We need the plate that carries everything on a small two-wheel robot car, 20,000 a year. Datum: middle of the tail edge, underside; x forward, y sideways.

- Drives hang from M3 screws at x 104.5 and 112.5, y ±38.1, and may not slew by more than 1°.
- The caster's M3 screws are at x 8 and 32, y ±15.
- Wheels, 68 × 26 mm, are centred at x 130, y ±78, 12.25 below the underside, so they rise past the plate.
- Encoder discs, 26 × 3 mm, turn on the same axis at y ±32.5. Optical forks reach them from above.
- Owners add a micro servo (23 × 13, 2.2 mm holes 30 apart), a rocker switch (14.5 × 9.5, end notches 1 × 4), cables, and boards on M3 screws that must move by 25 mm.

A hand on the switch makes each wheel push up with 20 N. Indoor use; it must arrive unscratched.

Every feature asked for is an opening in a flat plate, so I laser cut it from 3 mm acrylic with the film left on against scratches. No tool is needed beyond a 3 mm cutter, which finishes the drives' holes in a second step.

The plate is 205.5 × 149 mm. Side recesses narrow it to 116, which leaves 7 mm beside each tyre. Twelve cross slots, 33 × 3.5 mm, let a board's screw move by 29.5 mm, though less in the two above the drives.

The drives' holes are 3.0 mm wide, closer than the caster's 3.4. An M3 thread measures 2.874 to 2.98 mm, so in 3.1 mm holes 0.12 to 0.23 mm of clearance over 8 mm would stop a drive only at 0.9 to 1.6°, which can miss the 1° allowed. Friction doesn't make up for it: two screws that clamp with about 200 N each, 4 mm from the middle between them, hold 2 × 200 × 0.2 × 4 = 320 N mm at each face of the plate, 640 in all, while a thumb's 50 N on a wheel's cap turns the drive with 50 × 21.5 = 1075. So these four holes are laser cut small and milled to 3.0 ± 0.01 mm, which still lets the thickest screw in and leaves the thinnest at most 0.136 mm, or 0.97°. Two round holes would leave the thickest screws only about 0.02 mm for errors of pitch in plate and drive, so the front one of each pair is a slot, 3.2 mm long toward the other, which takes up 0.1 mm either way. A nylon locking patch stands proud of the thread, so screws that have one need a trial in these holes. Each encoder opening is a cross, 7 mm wide at the disc, so 2 mm stays free at each face, with a 6.5 × 15 window across it for the fork.

The weakest strip, 20.5 mm between a cross slot and that opening, sees 20 × 49 = 980 N mm, or 32 MPa if it carries the wheel alone. Acrylic stands about 70 briefly; the cut edges need a test.

The part in build123d (millimetres):

```python
"""Deck."""

from build123d import *

M3_CLEAR = 3.4
M3_CLOSE = 3  # milled, 2.99 to 3.01: the drives' screws bear on these holes, which stop each wheel's toe at 0.97 degrees or less
M3_CLOSE_L = 3.2  # the front one of each pair is a slot, for errors of pitch
DECK_L, DECK_W, DECK_T = 205.5, 149, 3
TAIL_R, NOSE_R = 32, 30
WAIST_W = 116
RECESS_FROM, RECESS_TO = 37, 169.5
RECESS_R = (DECK_W - WAIST_W) / 2
SLOT_W = 3.5  # for M3 screws
CROSS_SLOT_X = (17.5, 41, 64, 72.3, 97.5, 147)
CROSS_SLOT_Y, CROSS_SLOT_L = 34.7, 33
NOSE_SLOT_X, NOSE_SLOT_L = 197.5, 74
DIAGONAL_X, DIAGONAL_Y = 188.5, 57
DIAGONAL_L, DIAGONAL_ANGLE = 30, 47
SPARE_HOLES = ((6, 40, 3), (27, 64.5, 5), (140, 40, 3), (186, 25.5, 4))  # x, y to each side, diameter
SWITCH_X, SWITCH_WINDOW, SWITCH_NOTCHES = 85.8, (14.5, 9.5), (16.5, 4)  # for a miniature rocker switch
CABLE_HOLE_X, CABLE_HOLE_D = 143, 20
SERVO_X, SERVO_WINDOW = 171.5, (23, 13)  # for the body of an SG90 micro servo
SERVO_PITCH, SERVO_HOLE_D = 30, 2.2
WINDOW_X, WINDOW_Y, WINDOW = 165.7, 33.3, (9.5, 7.5)
WINDOW_PITCH, WINDOW_COUNT = 13.3, 3
ENCODER_Y = 32.5
DISC_OPENING, FORK_OPENING = (20.5, 7), (6.5, 15)  # for the disc, and across it for an optical fork
CASE_W = 18.8
MOUNT_X = -21.5
BRACKET_PITCH = 8
BRACKET_T = 5
CASTER_X, CASTER_HOLES = 20, (24, 30)
AXLE_X = 130
GEARBOX_Y = 50
SIDE_Z = CASE_W / 2
BRACKET_X, BRACKET_Y = AXLE_X + MOUNT_X, GEARBOX_Y - SIDE_Z - BRACKET_T / 2

with BuildPart() as deck:
    with BuildSketch() as plan:
        Rectangle(DECK_L, DECK_W, align=(Align.MIN, Align.CENTER))
        fillet(plan.vertices().group_by(Axis.X)[0], TAIL_R)
        fillet(plan.vertices().group_by(Axis.X)[-1], NOSE_R)
        with Locations(((RECESS_FROM + RECESS_TO) / 2, 0)), GridLocations(0, DECK_W, 1, 2):
            SlotOverall(RECESS_TO - RECESS_FROM, 2 * RECESS_R, mode=Mode.SUBTRACT)
    extrude(amount=DECK_T)
    with BuildSketch():  # openings on the centre line
        with Locations((SWITCH_X, 0)):
            Rectangle(*SWITCH_WINDOW)
            Rectangle(*SWITCH_NOTCHES)
        with Locations((CABLE_HOLE_X, 0)):
            Circle(CABLE_HOLE_D / 2)
        with Locations((SERVO_X, 0)):
            Rectangle(*SERVO_WINDOW)
            with GridLocations(SERVO_PITCH, 0, 2, 1):
                Circle(SERVO_HOLE_D / 2)
        with Locations((NOSE_SLOT_X, 0)):
            SlotOverall(NOSE_SLOT_L, SLOT_W, rotation=90)
        with Locations((CASTER_X, 0)), GridLocations(*CASTER_HOLES, 2, 2):
            Circle(M3_CLEAR / 2)
    extrude(amount=DECK_T, mode=Mode.SUBTRACT)
    with BuildSketch():  # openings to each side
        with Locations([(x, CROSS_SLOT_Y) for x in CROSS_SLOT_X]):
            SlotOverall(CROSS_SLOT_L, SLOT_W, rotation=90)
        with Locations((DIAGONAL_X, DIAGONAL_Y)):
            SlotOverall(DIAGONAL_L, SLOT_W, rotation=-DIAGONAL_ANGLE)
        with Locations((WINDOW_X, WINDOW_Y)), GridLocations(0, WINDOW_PITCH, 1, WINDOW_COUNT):
            Rectangle(*WINDOW)
        with Locations((AXLE_X, ENCODER_Y)):
            Rectangle(*DISC_OPENING)
            Rectangle(*FORK_OPENING)
        with Locations((BRACKET_X - BRACKET_PITCH / 2, BRACKET_Y)):
            Circle(M3_CLOSE / 2)
        with Locations((BRACKET_X + BRACKET_PITCH / 2, BRACKET_Y)):
            SlotOverall(M3_CLOSE_L, M3_CLOSE)
        for x, y, d in SPARE_HOLES:
            with Locations((x, y)):
                Circle(d / 2)
        mirror(about=Plane.XZ)
    extrude(amount=DECK_T, mode=Mode.SUBTRACT)

result = deck.part
```
